On a furnace's small vacuum line, a butterfly valve is clamped between two pipe ends, and each end needs a flange to the 2 inch ASA pattern: 152 mm outside, four holes of 18 on a 120.7 circle, set astride the centre lines. The pipe is 60.3 outside and 52.3 inside; the valve's steel body is 100 across and 46 thick, and its rubber liner, 80 across, stands 0.5 proud of each face, while the open disc reaches 3.2 beyond the steel. The line holds vacuum against one atmosphere at room temperature, M16 screws run past the valve from flange to flange, and 24 flanges a year cover two per furnace.

The valve brings its own seal, so the flange needs only a flat, smooth face and no O-ring groove. The rubber bears on it between the bore and 80, a ring 10 mm wide. Once the proud 0.5 is squeezed, the face lands on the valve's steel rim, and further tightening can't crush the liner.

I burn the blank from S235 plate, turn it and drill the four holes. It is 14 thick. The atmosphere loads the sealed area with only 0.1 × π/4 × 80² = 500 N, so vacuum asks little of it.

The bore is 60.4, a slip fit on the pipe that lines the two up for welding. The pipe goes 10 mm in and stops 4 behind the face. That step takes a weld on the vacuum side, below the sealing face. The open disc doesn't need it: its rim is round, so it is only 25 across where it leaves the steel, and its 3.2 mm would pass freely into the pipe's 52.3 bore. All holes are plain, so the same flange serves on both sides of the valve.

The model, in build123d:

```python
"""Holding flange."""

from build123d import *

FIT = 0.05  # fit-up gap of a welded seam
PORT_D = 508
DUCT_D = 324
DUCT_T = 5
ASA = {
    2: (152, 120.7, 4, 18, 14, 60.3, 4, 70),
    4: (229, 190.5, 8, 18, 20, 114.3, 6, 150),
    5: (254, 215.9, 8, 18, 22, 140, 6, 150),
    6: (279, 241.3, 8, 22, 22, 168, 7, 185),
    8: (343, 298.5, 8, 22, 24, 219, 8, 240),
    12: (483, 431.8, 12, 22, 24, DUCT_D, DUCT_T, 360),
    20: (698.5, 635, 20, 26, 32, PORT_D, 8, 560),
}
CORD = 7  # O-rings of the flanges
ADD = Mode.ADD
CUT = Mode.SUBTRACT


def circle_of(circle, count, on=Pos(), start=0.5):
    """Places on a bolt circle; they straddle the centre lines."""
    return [on * Rot(0, 0, 360 * (k + start) / count) * Pos(circle / 2, 0, 0) for k in range(count)]


def outline(points):
    """A sketch through (u, v) or (u, v, corner radius)."""
    with BuildSketch() as sketch:
        Polygon(*[p[:2] for p in points], align=None)
        for u, v, radius in (p for p in points if len(p) == 3 and p[2]):
            fillet(sketch.vertices().sort_by_distance((u, v, 0))[0], radius)
    return sketch.sketch


def rectangle(u0, u1, v0, v1, r=0):
    return [(u0, v0, r), (u1, v0, r), (u1, v1, r), (u0, v1, r)]


def turned(profile, on=Pos(), mode=ADD, arc=360):
    """Revolves an (r, z) outline or sketch about the place's z."""
    revolve(on * Plane.XZ.location * (outline(profile) if isinstance(profile, list) else profile), Axis.Z.located(on), arc, mode=mode)


def broken(profile, edge):
    """An anticlockwise (r, z) outline with a chamfer on each outer corner."""
    points, out = [Vector(*p) for p in profile], []
    for a, b, c in zip(points[-1:] + points, points, points[1:] + points[:1]):
        corner = edge and b.X > 0 and (b - a).cross(c - b).Z > 0 and min((b - a).length, (c - b).length) > 1.5 * edge
        out += [b + (other - b).normalized() * edge for other in (a, c)] if corner else [b]
    return [(p.X, p.Y) for p in out]


def stepped(start, *steps, bore=0, on=Pos(), mode=ADD, edge=0):
    """A shaft from z = start, in steps of (diameter, up to z), with chamfers of edge."""
    heights = [start] + [z for _, z in steps]
    turned(broken([(bore / 2, start), *[(d / 2, h) for (d, z), z0 in zip(steps, heights) for h in (z0, z)], (bore / 2, heights[-1])], edge), on, mode)


def rod(d, z0, z1, places=Pos(), mode=ADD):
    with Locations(*[place * Pos(0, 0, (z0 + z1) / 2) for place in (places if isinstance(places, list) else [places])]):
        Cylinder(d / 2, abs(z1 - z0), mode=mode)


def drill(d, z0, z1, places=Pos()):
    rod(d, z0, z1, places, CUT)


def tube(d, wall, z0, z1, on=Pos(), mode=ADD):
    turned(rectangle(d / 2 - wall, d / 2, z0, z1), on, mode)


def groove(bore, on=Pos(), cord=CORD):
    """An O-ring's groove in the face z = 0: the ring lies on its inner wall, and a quarter of the cord is squeezed."""
    tube(bore + 2.8 * cord, 1.4 * cord, -0.75 * cord, 0.75 * cord, on, CUT)


size = 2
sealed = False
bore = None
tapped = False
reversed_bolts = ()

outside, circle, count, hole, thick, pipe, _, seal = ASA[size]
with BuildPart() as piece:
    stepped(0, (outside, thick), bore=bore or pipe + 2 * FIT)
    for k, place in enumerate(circle_of(circle, count)):
        drill(hole - 2 * (tapped != (k in reversed_bolts)), 0, thick, place)
    if sealed:
        groove(seal)

result = piece.part
```
